Users open a mirrored bathroom cabinet with one wet hand, by a small upright handle on the door's border. They must be able to pinch it without touching the glass. Datum: the door's front face, midway between the fixing holes.

- Holes: two of 3.2 mm, 13 mm above and below the datum, through a 2 mm HIPS wall.
- Border: 5 mm wide on the mirror's side of the holes, 5.3 mm on the other, where the last 1 mm is rounded off.
- Behind the wall: a flat 6.9 mm wide round each hole. The glass lies 1.5 mm behind the wall and overlaps this flat, so nothing may stand higher.
- In front: no more than 15 mm proud of the door.
- Pull: 3 to 10 N daily, 30 N at worst, straight off the door.
- 100,000 a year, in white to match the door.

Screws would need heads behind the wall, and there is only 1.5 mm before the glass. I mould pegs on the handle instead and melt their tails into heads 4.5 mm across and 1.2 mm high. At 30 N each 3 mm peg carries 15 N, about 2 MPa.

The material is white HIPS, as in the door, so the colours match. The handle is 9 mm wide to stay on the border, 35 mm long, and stands 12.6 mm proud at the bead along its bow. Its outer side reaches 0.2 mm over the door's rounded edge, which opens a gap of only about 0.01 mm. Under the bow, hollows on both sides of a web, 3.4 mm thick at the bow and 3.1 mm at the door, give wet fingertips an edge to pinch.

The bow is 3.5 mm thick, and the feet are cored round the pegs, which keeps thick lumps out of the moulding. It parts under the feet and pulls straight.

CAD program (FreeCAD, mm):

```python
"""Handle."""

import FreeCAD as App
import Part
from FreeCAD import Vector
from math import radians, tan

WALL = 2
DRAFT = 1
EDGE_R = 1
SIDES = (-1, 1)
BODY_DRAFT = 1.5
BLEND_R = 3
HANDLE_W, HANDLE_H, FOOT_H, FOOT_PITCH = 9, 12, 6, 26
FEET = [Vector(0, s * FOOT_PITCH / 2, 0) for s in SIDES]
BOW_R, BOW_T, WEB_T = 12.5, 3.5, 3.5
BOW_CENTRE = HANDLE_H - BOW_R
RIDGE_R, RIDGE_H = 1.8, 0.6
DIMPLE_R, DIMPLE_DEPTH = 2.5, 0.8
PEG_D = 3
STAKE_D = 4.5
STAKE_H = 1.2
CORING_D, CORING_DEPTH = 5.6, 3

X, Y, Z = Vector(1, 0, 0), Vector(0, 1, 0), Vector(0, 0, 1)


def rise(run, angle):
    return run * tan(radians(angle))


def bow_cylinder(radius):
    """A cylinder along x, round the centre of the bow."""
    cylinder = Part.makeCylinder(radius, 2 * HANDLE_W, Vector(0, 0, -HANDLE_W))
    return cylinder.rotated(Vector(), Y, 90).translated(Vector(0, 0, BOW_CENTRE))


def drafted_slab(bottom, top, half_bottom, half_top, length):
    """A slab along y, from z = bottom to top, with its half widths there."""
    y = -length / 2
    profile = Part.makePolygon([
        Vector(-half_top, y, top),
        Vector(half_top, y, top),
        Vector(half_bottom, y, bottom),
        Vector(-half_bottom, y, bottom),
        Vector(-half_top, y, top),
    ])
    return Part.Face(profile).extrude(Vector(0, length, 0))


def handle_form():
    """The handle as a solid: a ridged bow between two dimpled feet, on z = 0 and along y."""
    ridge_centre = Vector(0, BOW_R + RIDGE_H - RIDGE_R, BOW_CENTRE)
    ridge_circle = Part.Circle(ridge_centre, Z, RIDGE_R).toShape()
    ridge = Part.Face(Part.Wire(ridge_circle)).revolve(Vector(0, 0, BOW_CENTRE), X, 360)
    ridge = ridge.common(
        Part.makeBox(
            HANDLE_W, 2 * FOOT_PITCH, HANDLE_H,
            Vector(-HANDLE_W / 2, -FOOT_PITCH, FOOT_H - EDGE_R),
        )
    )

    outline_h = 2 * HANDLE_H
    outline_r = HANDLE_W / 2
    outline_top_r = outline_r - rise(outline_h, BODY_DRAFT)
    end = Part.makeCone(
        outline_r, outline_top_r, outline_h, Vector(0, FOOT_PITCH / 2, 0), Z, 180
    )
    outline = drafted_slab(0, outline_h, outline_r, outline_top_r, FOOT_PITCH)
    outline = outline.multiFuse([end, end.rotated(Vector(), Z, 180)]).removeSplitter()

    dimples = [
        Part.makeSphere(DIMPLE_R, foot + Vector(0, 0, FOOT_H + DIMPLE_R - DIMPLE_DEPTH), Y)
        for foot in FEET
    ]

    form = Part.makeBox(
        2 * HANDLE_W, 2 * FOOT_PITCH, 2 * FOOT_H,
        Vector(-HANDLE_W, -FOOT_PITCH, -FOOT_H),
    )
    form = form.fuse(bow_cylinder(BOW_R)).removeSplitter()
    # The two inner corners between bow and feet
    corners = []
    for edge in form.Edges:
        c = edge.CenterOfMass
        if abs(c.x) < 1 and abs(c.y) < BOW_R and abs(c.z - FOOT_H) < 1:
            corners.append(edge)
    form = form.makeFillet(BLEND_R, corners)

    form = form.common(outline).removeSplitter()
    # The bow's top edges, from which the fillet runs on round the feet
    top_edges = [e for e in form.Edges if e.CenterOfMass.z > FOOT_H + BLEND_R]
    form = form.makeFillet(EDGE_R, top_edges)
    return form.fuse(ridge).removeSplitter().cut(dimples)


def handle_hollows():
    web_foot = WEB_T / 2 - rise(2 * BOW_R, DRAFT)
    web = drafted_slab(-BOW_R, BOW_R, web_foot, WEB_T / 2, 2 * BOW_R)
    # Feet cored round their pegs
    coring = [
        Part.makeCone(
            CORING_D / 2, CORING_D / 2 - rise(CORING_DEPTH, DRAFT), CORING_DEPTH, foot
        )
        for foot in FEET
    ]
    # Finger hollows under the bow, on both sides of its web
    return bow_cylinder(BOW_R - BOW_T).cut(web).multiFuse(coring)


staked = True

# Pegs, whose tails are melted into heads behind the door
tail = 0 if staked else STAKE_H * (STAKE_D / PEG_D) ** 2
length = CORING_DEPTH + WALL + tail
peg_r = PEG_D / 2 - rise(tail, DRAFT)
pegs = [
    Part.makeCone(
        peg_r, peg_r + rise(length, DRAFT), length,
        foot + Vector(0, 0, CORING_DEPTH - length),
    )
    for foot in FEET
]
handle = handle_form().cut(handle_hollows()).multiFuse(pegs)
if staked:
    heads = [
        Part.makeCylinder(STAKE_D / 2, STAKE_H, foot + Vector(0, 0, -WALL - STAKE_H))
        for foot in FEET
    ]
    handle = handle.multiFuse(heads)

result = handle.removeSplitter()
Part.show(result)
```
